One propeller blade for a small quadcopter, for the rotors that turn anticlockwise seen from above. Two blades make a rotor.

Each blade swings freely on a fixed upright post, so that it can fold, and spinning throws it outward. Measured from the rotor's axis:
- post centre at 5.3 mm, post diameter 3.1, free length 1.85 between its shoulder and a screw head;
- a central cap fills the space out to 2.65 mm;
- the next rotor's axis is 132 mm away and its blades sweep the same circle, so stay within 65 mm.

A rotor hovers at 6,900 rpm with 0.43 N, and reaches 0.8 N at 9,500 rpm. Beginners will hit walls, furniture and fingers with it. It is also sold as a spare. We need 400,000 a year for new aircraft.

Pull is the main load. A blade of about 0.7 g with its centre near 30 mm, at 995 rad/s, pulls 0.0007 x 0.03 x 995² = 21 N. The eye is 5 mm across and 1.7 high round a 3.25 mm bore. That leaves 3.0 mm² beside the post, so about 7 MPa, which is low for nylon. The eye clears the cap by 0.15 mm, and has 0.15 mm of play both on the post's diameter and along it.

Unfilled nylon is chosen for impacts: it bends where a stiffer, filled grade would snap.

The tip is at 64 mm. The blade is broadest, 13.8 mm seen from above, at mid-span. The angle falls from 23° near the root to 9° at the tip, so that the outer half advances a nearly even 61 to 64 mm a turn. The section is a slightly cambered aerofoil, thinning from 1.5 to 0.9 mm. Beyond 17 mm from the rotor's axis its trailing edge is 0.35 mm, so that the mould fills; a sharper one would drag less.

A raised A, 2.5 mm high and 0.15 mm proud, stands on the blade's back about 20 mm from the rotor's axis. Without it, nothing would tell this blade from its mirror image for the clockwise rotors, which fits the same post. Fitted here, that one would push down and tip the aircraft over at take-off. A spare must bear the same letter as the rotor's other blade. The clockwise blade needs a C of the same size in the same place, before its mould is cut. That is asked of its designer: merely mirrored from this one, it would bear an A too.

The part in FreeCAD (millimetres):

```python
"""Anticlockwise blade. The origin is the post's centre at half the eye's height, 5.3 mm from the rotor's axis; +x runs to the tip, +z is up.
The radii in BLADE_ROWS are from the rotor's axis."""

import math
import FreeCAD as App
import Part
from FreeCAD import Vector

PIVOT_R = 5.3
POST_D = 3.1
BLADE_EYE_D = 5
BLADE_EYE_HIGH = 1.7
BLADE_PLAY = 0.15
BLADE_ROWS = [(6, 1.8, -1.8, 0, 1.5, 1.1, 0), (8.5, 2.2, -2.2, 5, 1.5, 1, 0.25), (12, 3.8, -3.9, 19, 1.45, 0.6, 1.4), (17, 5.2, -6, 23, 1.35, 0.35, 2.1),
              (24, 6, -7.4, 21, 1.3, 0.35, 2.3), (33, 6.1, -7.7, 16.5, 1.2, 0.35, 2.3), (43, 5.5, -6.8, 13, 1.1, 0.35, 2.3),
              (54, 4.2, -4.9, 10.5, 0.95, 0.35, 2.3), (61, 3, -3.2, 9.5, 0.9, 0.35, 2.3), (64, 1.4, -2.6, 9, 0.9, 0.35, 2.3)]
CAMBER = 0.01  # per mm: the camber line drops by this times y squared
MARK_PROUD = 0.15  # the letter on the back


def tan(degrees):
    return math.tan(math.radians(degrees))


def smooth(rows, count):
    """Rows at even steps, on curves that pass through the given ones and never overshoot them."""
    rates = [[(v - u) / (b[0] - a[0]) for u, v in zip(a, b)] for a, b in zip(rows, rows[1:])]
    slopes = [rates[0], *([2 * p * q / (p + q) if p * q > 0 else 0 for p, q in zip(a, b)] for a, b in zip(rates, rates[1:])), rates[-1]]
    out = []
    for i in range(count):
        s = rows[0][0] + (rows[-1][0] - rows[0][0]) * i / (count - 1)
        k = max(j for j in range(len(rows) - 1) if rows[j][0] <= s)
        h = rows[k + 1][0] - rows[k][0]
        t = (s - rows[k][0]) / h
        out.append([(1 + 2 * t) * (1 - t) ** 2 * a + t * (1 - t) ** 2 * h * p + t * t * (3 - 2 * t) * b + t * t * (t - 1) * h * q
                    for a, b, p, q in zip(rows[k], rows[k + 1], slopes[k], slopes[k + 1])])
    return out


def blade_point(row, share, side):
    """The point at this share of a section's chord behind the leading edge: on its back (side 1), its face (-1) or its camber line (0)."""
    radius, lead, trail, pitch, thick, land, rise = row
    y = lead + (trail - lead) * share
    aerofoil = 2.969 * math.sqrt(abs(share)) - 1.26 * share - 3.516 * share ** 2 + 2.843 * share ** 3 - 1.036 * share ** 4
    return Vector(radius - PIVOT_R, y, rise + y * tan(pitch) - CAMBER * y * y + side * ((thick - 0.35 * land) * aerofoil + land * share) / 2)


def blade_rows():
    return smooth(BLADE_ROWS, 24)


def polygon(*points):
    corners = [Vector(x, y, MARK_PROUD) for x, y in points]
    return Part.Face(Part.makePolygon(corners + corners[:1]))


def hand_mark():
    """The A that tells this blade from the clockwise one, its top toward the leading edge. Its sides are upright, so that they leave the mould."""
    inner, outer = blade_rows()[5:7]  # 18.6 and 21.1 mm from the rotor's axis
    a, b = blade_point(inner, 0.5, 1), blade_point(outer, 0.5, 1)
    along = b - a
    across = blade_point(inner, 0.4, 1) - blade_point(inner, 0.6, 1)
    back = App.Placement((a + b) * 0.5, App.Rotation(along, across, along.cross(across), "ZXY"))
    letter = polygon((-1.2, -1.25), (1.2, -1.25), (0.25, 1.25), (-0.25, 1.25))
    letter = letter.cut(polygon((-0.8, -1.5), (0.8, -1.5), (0.49, -0.7), (-0.49, -0.7)))
    letter = letter.cut(polygon((-0.32, -0.25), (0.32, -0.25), (0, 0.6)))
    mark = letter.Faces[0].transformed(back.toMatrix())
    return mark.extrude(Vector(0, 0, -0.6))  # down into the blade


def upright_cylinder(radius, height):
    """A cylinder centred on the origin, its seam away from the blade."""
    return Part.makeCylinder(radius, height, Vector(0, 0, -height / 2)).rotated(Vector(0, 0, 0), Vector(0, 0, 1), 180)


def make_anticlockwise_blade():
    sections = []
    for row in blade_rows():
        steps = range(-6, 7)  # from the trailing edge along the face, round the nose and along the back
        skin = Part.BSplineCurve()
        skin.interpolate(Points=[blade_point(row, (k / 6) ** 2, math.copysign(1, k)) for k in steps], Parameters=[float(k + 6) for k in steps])
        sections.append(Part.Wire([skin.toShape(), Part.LineSegment(skin.EndPoint, skin.StartPoint).toShape()]))
    blade = Part.makeLoft(sections, True, False, False, 8)
    blade = blade.fuse(hand_mark())
    blade = blade.fuse(upright_cylinder(BLADE_EYE_D / 2, BLADE_EYE_HIGH))
    return blade.cut(upright_cylinder(POST_D / 2 + BLADE_PLAY / 2, 2 * BLADE_EYE_HIGH))


result = make_anticlockwise_blade()
Part.show(result)
```
